- Job: lower of two hinged shells that close round and shield the wires of a network jack. It pushes a wire cap home, locks to the upper shell and holds half the cable's collar.
- Datum, mm: x back from the port's face, y and z from the axis; this shell lies at -y.
- Hinge: 1.8 eyes in the body at x 14.9, y -8.9, |z| 5.5 to 7.2. They are open at the front to let the pins in, and their lips are then staked down. A plastic latch, |z| up to 5.3, fills the space between them as far as x 18.
- Cap, when shut: rounded ends at x 28.2, y -6.7, |z| 5 to 6.3, pushing back with 80 N.
- Cut wire ends at x 22.5, |z| 6.9: stay 0.6 clear.
- Upper shell: meets at y 0. Two steel barbs at x up to 33.45, y 0.9 to 2.85, |z| 6.95 to 7.25. Two teeth, x 31.45 to 32.55, reach y -1.1, |z| up to 5.3.
- Cable 5.5 to 8, with a tie up to 3.6 wide.
- Neighbouring jacks limit |z| to 9.2. Yearly need: 500,000.

Each pin takes 40 N about 1 mm from its root. At 1.65 mm thick that bends it at 91 MPa, too much for plastic, so the wing is die-cast zinc, nickel plated. The pins are cast on and taper to 1.45 mm, which keeps the load near the ears. No bar joins them, since the plastic latch is in the way.

The wing is an open channel, drawn across the jack. Two ledges at x 28.35 press the cap. Outside them, corner pockets take out metal and leave a spine between.

Two stiff tabs reach past the seam. Their eyes catch the barbs, and cost the mould one slide. A sloped socket takes the upper shell's teeth.

Shallow grooves in the side walls keep the wire ends 0.6 mm from metal, and leave the walls only about 0.6 mm there. Behind, a half collar with a 4.35 mm bore radius ends in a flange that stops the tie sliding off. Three ribs on the back give grip.

The model, in FreeCAD:

```python
"""Latch wing."""

import FreeCAD as App
import Part
from FreeCAD import Vector
from math import cos, radians, sin, sqrt, tan

DRAFT, CORE_DRAFT, SHUT_OFF = 0.6, 1.0, 2.5  # SHUT_OFF: the lean of edges along which the mould halves meet
EDGE_R, ROOT_R = 0.25, 0.4
HALF_W = 8.3
PIVOT_X, PIVOT_Y, EAR_R, EAR_ANGLE = 14.9, 8.9, 1.3, 27
PIN_D = 1.65
PIN_END_D = 1.45
PIN_Z = 5.7
WING_Y, WEB_Y, WEB_X, INNER_Z = 10.7, 9.85, 18.4, 7.45
SEAM, WING_X = 0.15, 16.35
PRESS_X = 28.35
WIRE_RELIEF = (1.1, 6.0, 7.63)  # grooves that keep the cut wire ends 0.6 from the zinc
HOOK_WING_END, WALL = 32.55, 1.1
LATCH_WING_END, CORNER_X, CORNER_Y = 34.15, 31.6, 4.3
POCKET_X, POCKET_Y, POCKET_Z, POCKET_R, SPINE_Z, SPINE_R = 29.2, 1.9, 7.5, 4.0, 3.05, 2.0
TAB_X, TAB_Y, TAB_Z = 32.7, 4.0, 5.3
TAB_EYE = (0.5, 2.95, 6.1, 7.4)
TOOTH_Y = 1.1
TOOTH_ANGLE = 28
CORNER_CUT = 0.9
GRIP_X, GRIP_PITCH, GRIP_L, GRIP_STEP, GRIP_W, GRIP_H = 21.7, 2.0, 5.2, 2.0, 0.5, 0.2
CABLE_Y = -0.45
CABLE_R = 4.35
FLANGE_X, COLLAR_END, FLANGE_R, FLANGE_TIP_R = 38.2, 39.15, 6.5, 0.6
COLLAR_R, COLLAR_EDGE, COLLAR_STEP, COLLAR_PAD_X, COLLAR_PAD_H = 5.25, 3.0, 0.08, 36.8, 0.45
PLAY = 0.1
WIRE_X = 22.5

ORIGIN, Z_AXIS = Vector(0, 0, 0), Vector(0, 0, 1)


def lean(length, angle=DRAFT):
    return length * tan(radians(angle))


def rounded(corners, z=0):
    """A face at height z of corners (u, v, radius); corners without a radius stay sharp."""
    points = [Vector(corner[0], corner[1], z) for corner in corners]
    bends = []
    for i, (u, v, *r) in enumerate(corners):
        point = points[i]
        if not r:
            bends.append((point, None, point))
            continue
        before = (points[i - 1] - point).normalize()
        after = (points[(i + 1) % len(points)] - point).normalize()
        half = before.getAngle(after) / 2
        reach = r[0] / tan(half)
        middle = point + (before + after).normalize() * (r[0] / sin(half) - r[0])
        bends.append((point + before * reach, middle, point + after * reach))
    edges = []
    for i, (start, middle, end) in enumerate(bends):
        edges.append(Part.LineSegment(bends[i - 1][2], start).toShape())
        if middle is not None:
            edges.append(Part.Arc(start, middle, end).toShape())
    return Part.Face(Part.Wire(edges))


def block(x0, x1, half_z, y0, y1, draft=0, r=0):
    """A rectangular block from y0 down to y1, narrowing by the draft, its four corners rounded."""
    d = lean(y0 - y1, draft)
    body = Part.makeWedge(x0 + d, y1, d - half_z, -half_z, x0, x1 - d, y0, half_z - d, half_z, x1)
    if r:
        body = body.makeFillet(r, [e for e in body.Edges if e.BoundBox.YLength > 0.1])
    return body


def shell_half(x0, x1, radius, r=0):
    """The part of a disc about the cable that lies beyond y = -COLLAR_EDGE, its two corners rounded."""
    z = sqrt(radius**2 - (COLLAR_EDGE + CABLE_Y) ** 2)
    a, b = Vector(x0, -COLLAR_EDGE, -z), Vector(x0, -COLLAR_EDGE, z)
    arc = Part.Arc(a, Vector(x0, CABLE_Y - radius, 0), b).toShape()
    chord = Part.LineSegment(b, a).toShape()
    part = Part.Face(Part.Wire([arc, chord])).extrude(Vector(x1 - x0, 0, 0))
    if r:
        part = part.makeFillet(r, [e for e in part.Edges if e.BoundBox.XLength > 0.1])
        part = part.makeFillet(0.15, [e for e in part.Edges if e.BoundBox.XLength < 0.1])
    return part


def wing_front():
    """The side wall's outline from the seam round the ear to the web."""
    slope, front = radians(EAR_ANGLE), PIVOT_X - EAR_R
    ear_y = EAR_R / cos(slope) - PIVOT_Y
    elbow = ear_y + (WING_X - PIVOT_X) * tan(slope)
    return [
        (WING_X + lean(-elbow, SHUT_OFF), -SEAM, 0.5),
        (WING_X, elbow, 0.2),
        (front, ear_y - EAR_R * tan(slope), EAR_R - 0.1),
        (front, 0.15 - PIVOT_Y - EAR_R, EAR_R - 0.1),
        (WEB_X - 0.5, -WING_Y, 5),
    ]


def wing_blank(rear, room_end):
    """What both wings share, drawn on the latch side: a channel with ears, pivot pins and three grip ribs."""
    web_z = HALF_W - lean(WING_Y + TAB_Y)
    outline = [(-WING_Y, -web_z), (TAB_Y, -HALF_W), (TAB_Y, HALF_W), (-WING_Y, web_z), (-WING_Y, -web_z)]
    sides = Part.Face(Part.makePolygon([Vector(0, y, z) for y, z in outline])).extrude(Vector(COLLAR_END, 0, 0))
    wing = rounded(wing_front() + rear, -HALF_W).extrude(Vector(0, 0, 2 * HALF_W)).common(sides)
    side_faces = [f for f in wing.Faces if abs(f.CenterOfMass.z) > INNER_Z]
    wing = wing.makeFillet(EDGE_R, [e for f in side_faces for e in f.Edges])

    room = block(0, room_end, INNER_Z, 0, -WEB_Y, CORE_DRAFT, 0.6)
    room = room.makeFillet(ROOT_R, min(room.Faces, key=lambda f: f.CenterOfMass.y).Edges)
    wing = wing.cut(room)
    half, depth, z = WIRE_RELIEF
    wing = wing.cut(block(WIRE_X - half, WIRE_X + half, z, 0, -depth, CORE_DRAFT))
    ear_z = INNER_Z - lean(WEB_Y - 2 * ROOT_R, CORE_DRAFT)
    wing = wing.cut(block(0, WEB_X, ear_z, 2 * ROOT_R - WEB_Y, -WING_Y, r=0.25))
    # Pivot pins, tapered so that they bear next to the ears. No bar joins them: the wing goes on last, over the panel latch
    pin = Part.makeCone(PIN_END_D / 2, PIN_D / 2, INNER_Z - PIN_Z, Vector(PIVOT_X, -PIVOT_Y, PIN_Z), Z_AXIS)
    wing = wing.fuse(pin).fuse(pin.mirror(ORIGIN, Z_AXIS))
    for k in range(3):
        x, z = GRIP_X + k * GRIP_PITCH, (GRIP_L + k * GRIP_STEP) / 2
        wing = wing.fuse(block(x - GRIP_W / 2, x + GRIP_W / 2, z, -WING_Y, -WING_Y - GRIP_H, 20, 0.15))
    return wing


def cable_bore(y, r=CABLE_R):
    """The cable's way out, open toward the other wing."""
    x = PRESS_X - 1
    a, b = Vector(x, y, -r), Vector(x, y, r)
    arc = Part.Arc(a, Vector(x, y - r, 0), b).toShape()
    opening = Part.makePolygon([b, Vector(x, y + r, r), Vector(x, y + r, -r), a])
    return Part.Face(Part.Wire([arc] + opening.Edges)).extrude(Vector(COLLAR_END - x, 0, 0))


rear = [
    (CORNER_X, -WING_Y, 1.3),
    (LATCH_WING_END, -CORNER_Y, 1.0),
    (LATCH_WING_END, TAB_Y, 0.4),
    (TAB_X, TAB_Y, 0.8),
    (TAB_X, CORNER_CUT, 0.3),
    (TAB_X - CORNER_CUT, -SEAM, 0.3),
]
wing = wing_blank(rear, PRESS_X)

# Spine between two corner pockets, whose floors are the ledges that press the cap
spine = [
    (POCKET_X, -WING_Y),
    (LATCH_WING_END - 0.25, -WING_Y, SPINE_R),
    (LATCH_WING_END, -CORNER_Y),
    (LATCH_WING_END, -POCKET_Y),
    (POCKET_X, -POCKET_Y),
]
wing = wing.fuse(rounded(spine, -SPINE_Z - 1).extrude(Vector(0, 0, 2 * (SPINE_Z + 1))))
g = lean(WING_Y - POCKET_Y, CORE_DRAFT)
section = [
    (-WING_Y, SPINE_Z),
    (-POCKET_Y, SPINE_Z + g, POCKET_R),
    (-POCKET_Y, POCKET_Z - g),
    (-WING_Y, POCKET_Z),
]
floor = [
    (POCKET_X - 1, -WING_Y - 1),
    (POCKET_X - 1, -WING_Y),
    (POCKET_X, -WING_Y, 0.7),
    (POCKET_X + g, 0),
    (COLLAR_END, 0),
    (COLLAR_END, -WING_Y - 1),
]
profile = rounded(section)
# Turn the section's u and v to y and z
profile.Placement = App.Placement(Vector(PRESS_X - 1, 0, 0), App.Rotation(Vector(1, 1, 1), 120))
pocket = profile.extrude(Vector(COLLAR_END - PRESS_X + 1, 0, 0)).common(
    rounded(floor).extrude(Vector(0, 0, HALF_W))
)
wing = wing.cut(pocket).cut(pocket.mirror(ORIGIN, Z_AXIS))
wing = wing.cut(
    block(PRESS_X - 1, LATCH_WING_END - SPINE_R / 2 - 0.3, SPINE_Z - 0.7, CABLE_Y, -WEB_Y, CORE_DRAFT, 0.8)
)

# Collar with a slight step, a tapering pad and the flange that keeps the installer's cable tie on
root = LATCH_WING_END - PLAY
wing = (
    wing.fuse(shell_half(root, FLANGE_X, COLLAR_R))
    .fuse(shell_half(root, COLLAR_PAD_X, COLLAR_R + COLLAR_STEP))
    .fuse(shell_half(FLANGE_X, COLLAR_END, FLANGE_R, FLANGE_TIP_R))
)
pad = Part.makeCone(
    COLLAR_R + COLLAR_PAD_H,
    COLLAR_R + COLLAR_STEP / 2,
    COLLAR_PAD_X - root,
    Vector(root, CABLE_Y, 0),
    Vector(1, 0, 0),
).common(block(0, COLLAR_END, SPINE_Z, -CORNER_Y, -WING_Y))
wing = wing.fuse(pad).cut(cable_bore(CABLE_Y))

# Two stiff tabs whose eyes catch the upper shell's steel barbs
wing = wing.cut(block(PRESS_X, COLLAR_END, TAB_Z + PLAY, TAB_Y, -SEAM, CORE_DRAFT))
y0, y1, z0, z1 = TAB_EYE
eye_l = LATCH_WING_END - TAB_X + CORNER_CUT
eye = Part.makeBox(eye_l, y1 - y0, z1 - z0, Vector(TAB_X - CORNER_CUT, y0, z0))
eye = eye.makeFillet(0.2, [e for e in eye.Edges if e.BoundBox.XLength > 0.1])
wing = wing.cut(eye).cut(eye.mirror(ORIGIN, Z_AXIS))

# Sockets for the other wing's teeth
front = HOOK_WING_END - WALL - PLAY
socket = [
    (front, SEAM),
    (front + lean(TOOTH_Y + SEAM, TOOTH_ANGLE), -TOOTH_Y),
    (TAB_X, -TOOTH_Y),
    (TAB_X + PLAY, SEAM),
]
wing = wing.cut(rounded(socket, -TAB_Z - PLAY).extrude(Vector(0, 0, 2 * (TAB_Z + PLAY))))

result = wing.removeSplitter()
Part.show(result)
```
